Left torso wall of a 4.3 kg walking robot that falls often; ten a year. Datum: y backward from the hip axis, z up from the torso's underside. The wall is vertical to z 83, then leans inward 9°; u runs up that slope.

- M2.5 screws pass at (y, z): −24.5, 11.5; −16, 11; 17, 11; 31, 11; −19, 60; 8, 60.
- Removable covers and handle need M2.5 threads at (y, z) −31, 55; 43, 76; 46, 21, and at (y, u) −4.9, 46; 7.9, 53.8; 42, 32; 33, 11. A lead clip needs one at 30, 46.5.
- Deck: M2 at (y, u) 17, 37; 24, 33; 31, 37. Its tab, y 0 to 8 and z 124 to 127, passes through.
- Shoulder servo, 4 N m: 20 mm horn at (0, 18); M2 at y −10 and −29, u 5 and 31. The arm turns 3.5 mm outside the servo's face.

Covers limit y to −43 and 62.

One folded sheet can carry both the floor's vertical joint and the tilted shoulder, so I laser-cut 2 mm 5052-H32 and bend it once, by 9° at z 83.

The arm settles how the servo is held. With 2 mm of wall, 1.5 mm remains to the turning arm, and an M2 pan head stands 1.6 mm high. The servo's screws are therefore countersunk, and so are the deck's. A 90° sink for a 4.5 mm head takes 1.15 mm of the sheet.

The horn passes through a 21 mm hole with 0.5 mm all round. The deck's tab has a slot with 0.15 mm of play, so it can take the deck's twist in a fall.

Covers and handle come off for service, so their seven holes are 4.2 mm, for pressed-in nuts. Two of them, at (y, u) −4.9, 46 and 7.9, 53.8, lie near the sheet's edge: 4.3 and 3.8 mm from their centres, where such a nut wants 4.8 mm if the edge is free. The cover bends down just above them, so the sheet can't grow there. It could grow behind the second, where the 3.8 mm lies, but that nut would still have only 4.3 mm above it. I therefore have the edge held in a steel block cut to its outline while these two are pressed, so that it doesn't bulge and weaken their hold. The lead clip's hole is tapped in the sheet. A window of 45 × 23 mm in the lower wall saves 5 g, and a smaller one lies over the servo's tail.

The part in CadQuery (millimetres):

```python
"""Side plate left."""

from math import cos, radians, sin, tan
import cadquery as cq

SHEET = 2
PLATE = 3
M2_5 = 2.5
M2_CLEAR = 2.2
M2_5_CLEAR = 2.7
M2_SINK = 4.5  # ISO 10642 head
CLINCH_HOLE = 4.2
SMALL_NOSE_HOLES = [(x, -10) for x in (-13, 13)]
SMALL_TAIL_HOLES = [(x, -29) for x in (-13, 13)]
SMALL_HOLES = SMALL_NOSE_HOLES + SMALL_TAIL_HOLES
SMALL_HORN_D = 20
HORN_GAP = 0.5
TORSO_HALF, CREASE, LEAN = 69, 83, 9  # the shoulder pitch axes stand square to the leaning walls
PELVIS_BACK = 44
LOWER_WINDOW, UPPER_WINDOW = (-17, 28, 20, 43), (-31, -20, 10, 26)
PELVIS_TABS = [(-30, -12), (12, 36)]
PELVIS_SCREWS = [(-16, 11), (17, 11), (31, 11)]
CHEST_FOOT = (-33.8, 6)
CHEST_LEAN = -8
CHEST_LIP = 6
CHEST_FACETS = [(72, 4), (11, 8), (11, 13), (11, 20), (11, 22), (46, 0)]  # length, then the fold that follows
CHEST_SCREW = (-31, 55)
CHEST_FOOT_SCREW = (-24.5, 11.5)
CHEST_TAB_SCREWS_AT = (30, 45)
CHEST_TAB_SCREW_DROP = 6.5
COVER_GAP = 2.2
BACK_TOP = (63.5, 82)
BACK_LEAN = 7
BACK_LENGTH = 68
BACK_SCREWS = [(43, 76), (46, 21)]
WALL_TOP, WALL_BROW, WALL_SLOPE = 133, 42, 29
DECK_TOP = 127
DECK_FRONT = 0
DECK_TAB = 8
DECK_TAB_PLAY = 0.15
DECK_SCREWS = [(17, 37), (24, 33), (31, 37)]
GUIDE_SCREW = (30, 46.5)
SHOULDER_RISE = 18
HANDLE_SCREWS = [(42, 32), (33, 11)]
TRAY_SCREWS = [(-19, 60), (8, 60)]


def outline(*corners):
    """A polygon; a third number on a corner rounds it."""
    points = [corner[:2] for corner in corners]
    sketch = cq.Sketch().polygon(points + points[:1])
    for x, y, radius in (corner for corner in corners if len(corner) == 3):
        sketch.vertices(cq.selectors.NearestToPointSelector((x, y, 0))).fillet(radius).reset()
    return sketch


def oblong(x0, x1, y0, y1, radius=0):
    corners = [(x0, y0), (x1, y0), (x1, y1), (x0, y1)]
    return outline(*[(*corner, radius) if radius else corner for corner in corners])


def setback(sheet, angle, radius=None):
    """From the sharp outer corner of a fold back to where its radius starts."""
    return (sheet + (radius or sheet)) * tan(radians(angle) / 2)


def panel(skin, shape, sheet):
    """A flat of sheet behind the plane of its outer face."""
    return cq.Workplane(skin).placeSketch(shape).extrude(-sheet)


LOWER_WALL = cq.Plane(origin=(TORSO_HALF, 0, 0), xDir=(0, 1, 0), normal=(1, 0, 0))
UPPER_WALL = cq.Plane(origin=(TORSO_HALF, 0, CREASE), xDir=(0, 1, 0), normal=(cos(radians(LEAN)), 0, sin(radians(LEAN))))


def on_wall(y, z):
    return y, (z - CREASE) / cos(radians(LEAN))


def facet_point(facet, along, inward=0):
    """(y, z) of a place along one of the chest's facets, that far behind its outer face."""
    (y, z), lean = CHEST_FOOT, CHEST_LEAN
    for length, angle in CHEST_FACETS[:facet]:
        y, z, lean = y + length * sin(radians(lean)), z + length * cos(radians(lean)), lean + angle
    s, c = sin(radians(lean)), cos(radians(lean))
    return y + along * s + inward * c, z + along * c - inward * s


TOP_FACET = len(CHEST_FACETS) - 1
TOP_FACET_LENGTH = CHEST_FACETS[TOP_FACET][0]
CHEST_TAB_SCREWS = [on_wall(*facet_point(TOP_FACET, along, CHEST_TAB_SCREW_DROP)) for along in CHEST_TAB_SCREWS_AT]
BACK_PLANE = cq.Plane(origin=(0, *BACK_TOP), xDir=(-1, 0, 0), normal=(0, cos(radians(BACK_LEAN)), -sin(radians(BACK_LEAN))))

crease = setback(SHEET, LEAN)
front, back = facet_point(1, 3, COVER_GAP)[0], BACK_TOP[0] - COVER_GAP
heel = BACK_PLANE.toWorldCoords((0, -BACK_LENGTH, -COVER_GAP))
brow = on_wall(WALL_BROW, WALL_TOP)
ramp = WALL_SLOPE * cos(radians(45))
tab_slot = oblong(DECK_FRONT - DECK_TAB_PLAY, DECK_FRONT + DECK_TAB + DECK_TAB_PLAY,
                  on_wall(0, DECK_TOP - PLATE - DECK_TAB_PLAY)[1], on_wall(0, DECK_TOP + DECK_TAB_PLAY)[1] + SHEET * tan(radians(LEAN)))

lower = outline((facet_point(0, -CHEST_LIP)[0] + COVER_GAP, 0, 2), (PELVIS_TABS[1][1], 0, 2), (PELVIS_BACK - 2, 8, 3), (heel.y, heel.z, 3), (back, CREASE - crease), (front, CREASE - crease))
lower_panel = panel(LOWER_WALL, lower, SHEET).cut(panel(LOWER_WALL, oblong(*LOWER_WINDOW, 4), SHEET))

fold = (
    cq.Workplane("XY", origin=(0, 0, CREASE - crease))
    .moveTo(TORSO_HALF - SHEET, front)
    .rect(SHEET, back - front, centered=False)
    .revolve(LEAN, (TORSO_HALF - 2 * SHEET, 1), (TORSO_HALF - 2 * SHEET, 0))
)

chest = [on_wall(*facet_point(facet, 0, COVER_GAP + 0.1)) for facet in range(3, TOP_FACET + 1)]
peak = on_wall(*facet_point(TOP_FACET, TOP_FACET_LENGTH + 3, COVER_GAP))
upper = outline((front, crease), (back, crease), (back, on_wall(0, WALL_TOP - ramp)[1] + 1, 5), (*brow, 5), (14, brow[1], 2), (*peak, 3), *[(*p, 10) for p in chest[::-1]])
upper_panel = (
    panel(UPPER_WALL, upper, SHEET)
    .cut(panel(UPPER_WALL, oblong(*UPPER_WINDOW, 2), SHEET))
    .cut(panel(UPPER_WALL, tab_slot, SHEET))
)

part = (
    lower_panel.union(fold).union(upper_panel)
    .copyWorkplane(cq.Workplane(LOWER_WALL))
    .pushPoints([CHEST_FOOT_SCREW, *PELVIS_SCREWS, *TRAY_SCREWS]).hole(M2_5_CLEAR, SHEET)
    .pushPoints([CHEST_SCREW, *BACK_SCREWS]).hole(CLINCH_HOLE, SHEET)
    .copyWorkplane(cq.Workplane(UPPER_WALL))
    .pushPoints(DECK_SCREWS).cskHole(M2_CLEAR, M2_SINK, 90, SHEET)
    .pushPoints([GUIDE_SCREW]).hole(M2_5, SHEET)
    .pushPoints(CHEST_TAB_SCREWS + HANDLE_SCREWS).hole(CLINCH_HOLE, SHEET)  # a block holds the sheet's edge while the chest tab's nuts are pressed in
    .pushPoints([(0, SHOULDER_RISE)]).hole(SMALL_HORN_D + 2 * HORN_GAP, SHEET)
    .pushPoints([(y, SHOULDER_RISE - x) for x, y in SMALL_HOLES]).cskHole(M2_CLEAR, M2_SINK, 90, SHEET)
)

result = part
```
